- The sliding lower half of a bench's front support, which sets the bench's slope.
- Datum: the axis of the 38 mm round floor tube across its foot. Heights are at the middle setting.
- It slides in a post with a 39 mm square bore, mouth at 132 mm, on plastic guides. The lower guide's collar reaches 7 mm below the mouth, and the floor tube stops against it. Five settings are needed, 50 mm apart, two each way from the middle.
- An 8 mm stud, front to back, pins it through any one of four post holes at 166, 216, 266 and 316 mm; all four must work at every setting.
- A second stud crosses at 492 or 542 mm. At the lowest setting the leg must let the first through and stay under the other.
- A 5.5 mm screw in the post's side, at 291 mm and 8 mm off centre, must stop the leg just past the highest setting.
- The top guide has a 3 mm head and two 5 mm lugs, 19 mm below the leg's top and 9 mm off centre on opposite faces. It may go in any way round.
- Proof load: 2.1 kN along the leg; at the highest setting also 650 N sideways at the foot.
- Yearly need: 30,000.

A 35 x 35 x 1.5 tube in S235 leaves 2 mm a side in the post for the guides. Sideways, 650 N at the foot makes about 140 N m at the last hole outside the post, or some 95 MPa with holes and slot taken out. The stud bears on two walls: 2,100 / (2 x 1.5 x 8) is 88 MPa.

Four post holes and five settings on one pitch need eight leg holes, from 66 to 416 mm. They are 9 mm, so the stud finds them easily. A ninth at 392 mm lets the upper stud through at the lowest setting. The top is at 428 mm; there, with the guide's head, it stays under the other stud.

The foot is coped to the floor tube for a close weld. An 8 mm slot in one side, from 181 to 395 mm, runs past the screw and stops the leg 1 mm beyond the highest setting. Each face has a 6 mm lug hole, so the guide snaps in any way round.

The tube is sawn, milled and drilled, welded to the floor tube, then powder coated with it.

CAD program (OpenSCAD, mm):

```openscad
// Leg.

$fn = 96;

WALL = 1.5;
CORNER = 4;
FOOT_D = 38;
LEG = 35;
POST_FOOT = 132;
PITCH = 50;
FIRST_HOLE = 66;
HOLE = 9;
ANKLE_AT = FIRST_HOLE + 2 * PITCH;
HANDLE_AT = 542;
LEG_TOP = 428;
LEG_HOLES = [for (k = [0:7]) FIRST_HOLE + k * PITCH];  // at each of the five settings, one lies behind each of the four lower post holes
HANDLE_PASS = HANDLE_AT - 3 * PITCH;  // lets the upper stud through the leg at the lowest setting
COLLAR_H = 7;
// its travel between the stops
LEG_IN = FOOT_D / 2 + COLLAR_H - POST_FOOT;
LEG_OUT = 2 * PITCH + 1;
STOP_Y = -8;
STOP_AT = ANKLE_AT + 2.5 * PITCH;
STOP_D = 5.5;
STOP_SLOT = 8;
STOP_FROM = STOP_AT + LEG_IN;
STOP_TO = STOP_AT + LEG_OUT - (STOP_SLOT - STOP_D) / 2;
LUG_HOLE = 6;
SLIDER_LUG = 19;
LUG_ASIDE = 9;
LEG_LUG_AT = LEG_TOP - SLIDER_LUG;

// How far from a round tube's axis a square tube ends, its bore's edge on that tube.
function cope(side, wall = WALL, d = FOOT_D) =
    sqrt(pow(d / 2, 2) - pow(side / 2 - wall, 2));

module rounded_square(side, r) {
    offset(r = r) offset(delta = -r) square(side, center = true);
}

module square_tube(side, length, wall = WALL) {
    linear_extrude(height = length)
        difference() {
            rounded_square(side, CORNER);
            rounded_square(side - 2 * wall, CORNER - wall);
        }
}

module lug_hole() {
    translate([LUG_ASIDE, -LEG / 2, LEG_LUG_AT])
        rotate([90, 0, 0])
            cylinder(d = LUG_HOLE, h = 4 * WALL, center = true);
}

module leg() {
    difference() {
        translate([0, 0, cope(LEG)])
            square_tube(LEG, LEG_TOP - cope(LEG));

        rotate([0, 90, 0])
            cylinder(d = FOOT_D, h = 2 * LEG, center = true);

        for (z = concat(LEG_HOLES, [HANDLE_PASS]))
            translate([0, 0, z])
                rotate([90, 0, 0])
                    cylinder(d = HOLE, h = 2 * LEG, center = true);

        hull()
            for (z = [STOP_FROM, STOP_TO])
                translate([0, STOP_Y, z])
                    rotate([0, 90, 0])
                        cylinder(d = STOP_SLOT, h = LEG);

        for (k = [0:3])
            rotate([0, 0, 90 * k])
                lug_hole();
    }
}

leg();
```
